- Turns with the shoulder pin of a mannequin's arm. It is one face of the joint's friction brake, and limits the swing.
- Datum: the pin's axis.
- Pin: steel, 16 mm journal, with a 20 mm collar behind this part. The two must become one rigid piece.
- Brake washer: 24 mm outside, 16.3 mm bore, pressed on with 1,270 N.
- Stop: an 8 mm pin fixed in the neighbouring block, 16.5 mm from the axis. It stands 4 mm past the washer.
- Swing: 240 degrees between the two stops.
- Load at a stop: 34 N m.
- Needed: 200 a year, two in each mannequin.

One flat piece can do both jobs: a smooth face for the washer, and a notch for the stop pin. It is laser-cut from 4 mm S355, so it welds to the steel pin's collar and is just as thick as the stop pin stands past the washer.

The notch lets the pin travel 240 degrees. Its floor lies at 12.2 mm radius, which clears the pin by 0.3 mm and still supports the whole 12 mm radius of the washer.

What remains outside the floor is a sector out to 20 mm radius, whose two flanks meet the pin. At a stop 34 N m / 16.5 mm = 2.1 kN acts on a flank. The round pin touches it only along a line, at most 4 mm long, where the elastic pressure would be over 2,000 MPa. So the steel yields there, until the pin has bedded in over a width of about 0.5 mm at three times the yield of 355 MPa. That dent is only about 0.01 mm deep, and does not matter to the swing.

The sector's root, between the corners of the notch, measures 15.9 x 4 mm. The force passes its middle at 11.9 mm, which gives 24.5 N m and 145 MPa in bending, and its pull adds 28 MPa. The sum of 173 MPa is half the yield, so the sector holds.

The 16.2 mm hole slips over the journal before welding.

The part in CadQuery (millimetres):

```python
"""Shoulder disc. Welded to the shoulder pin's collar."""

import math
import cadquery as cq

FLEXION_RANGE = (-60, 180)
LINK_THICK = 4
HUB_R = 20
STOP_R = 16.5
PIVOT_D = 8
JOURNAL_D = 16


def polar(r, degrees):
    return r * math.cos(math.radians(degrees)), r * math.sin(math.radians(degrees))


swing = (FLEXION_RANGE[1] - FLEXION_RANGE[0]) / 2
half, floor = PIVOT_D / 2 + 0.02, STOP_R - PIVOT_D / 2 - 0.3
inner, outer = (swing + math.degrees(math.asin(half / r)) for r in (floor, HUB_R))

# The stop pin runs in the notch between the two ends of the swing
result = (
    cq.Workplane("XY")
    .moveTo(*polar(floor, -inner))
    .threePointArc((floor, 0), polar(floor, inner))
    .lineTo(*polar(HUB_R, outer))
    .threePointArc((-HUB_R, 0), polar(HUB_R, -outer))
    .close()
    .moveTo(0, 0)
    .circle((JOURNAL_D + 0.2) / 2)
    .extrude(LINK_THICK)
)
```
